A servo measures its own output angle with a potentiometer, and this small piece turns the one with the other. Any play here becomes an error in position, so there must be none at either joint.

Zero is the lower end of the steel output shaft. A pocket there, 6.6 x 4 mm with round ends, runs 2.2 mm up into the shaft. The potentiometer's blade comes up from below on the same axis and ends at 2.0 mm. It is 1.6 mm thick and 3 mm wide, with its flats along the pocket's length. The blade is pushed in blind when the output is lowered into place, so it must enter easily.

The shaft turns 95 degrees each way. The only torque is the potentiometer's light friction. Air is 0 to 50 °C, with some grease about. Yearly need: 100,000.

Zero play at both joints with ordinary tolerances calls for a piece that is tight in the pocket and springy on the blade. Acetal springs well, slides easily and moulds accurately at this size.

The ends are 0.06 mm longer than the pocket and press in. The long sides are cut back to 3.4 mm across, which leaves 0.3 mm free on each side for them to bend outward.

Inside is a slot 1.7 mm wide, so the sides are 0.85 mm thick. It is 5 mm long, well beyond the 3 mm blade, to give the sides length to flex. Four round ribs stand into it and leave 1.3 mm between them. The 1.6 mm blade pushes each side out by 0.15 mm and is gripped without play.

The ribs run the full 2.2 mm height, along the mould's pull. Their ends are chamfered by 0.3 mm, so the blade finds its way in.

The model, in CadQuery:

```python
"""Coupler."""

import cadquery as cq

LEAD_IN = 0.3
SEAT_PLAY = 0.05
COUPLER_L, COUPLER_W, COUPLER_H, COUPLER_PRESS = 6.6, 4, 2.2, 0.06
COUPLER_WAIST, COUPLER_SLOT, GRIP_RIB_D, GRIP_RIB_PITCH, GRIP = 3.4, 5, 0.8, 1.5, 0.15
POT_BLADE = 1.6

waist = cq.Workplane("XY").box(
    COUPLER_WAIST, 2 * COUPLER_L, COUPLER_H, centered=(True, True, False)
)
slot = (
    cq.Workplane("XY")
    .rect(POT_BLADE + 2 * SEAT_PLAY, COUPLER_SLOT)
    .extrude(COUPLER_H)
    .edges("|Z")
    .fillet(0.5)
)
ribs = (
    cq.Workplane("XY")
    .rarray(POT_BLADE + GRIP_RIB_D - 2 * GRIP, GRIP_RIB_PITCH, 2, 2)
    .circle(GRIP_RIB_D / 2)
    .extrude(COUPLER_H)
    .edges("%CIRCLE")
    .chamfer(LEAD_IN)
)
coupler = (
    cq.Workplane("XY")
    .slot2D(COUPLER_L + COUPLER_PRESS, COUPLER_W + COUPLER_PRESS, 90)
    .extrude(COUPLER_H)
    .intersect(waist)
    .cut(slot)
    .union(ribs)
)

result = coupler
```
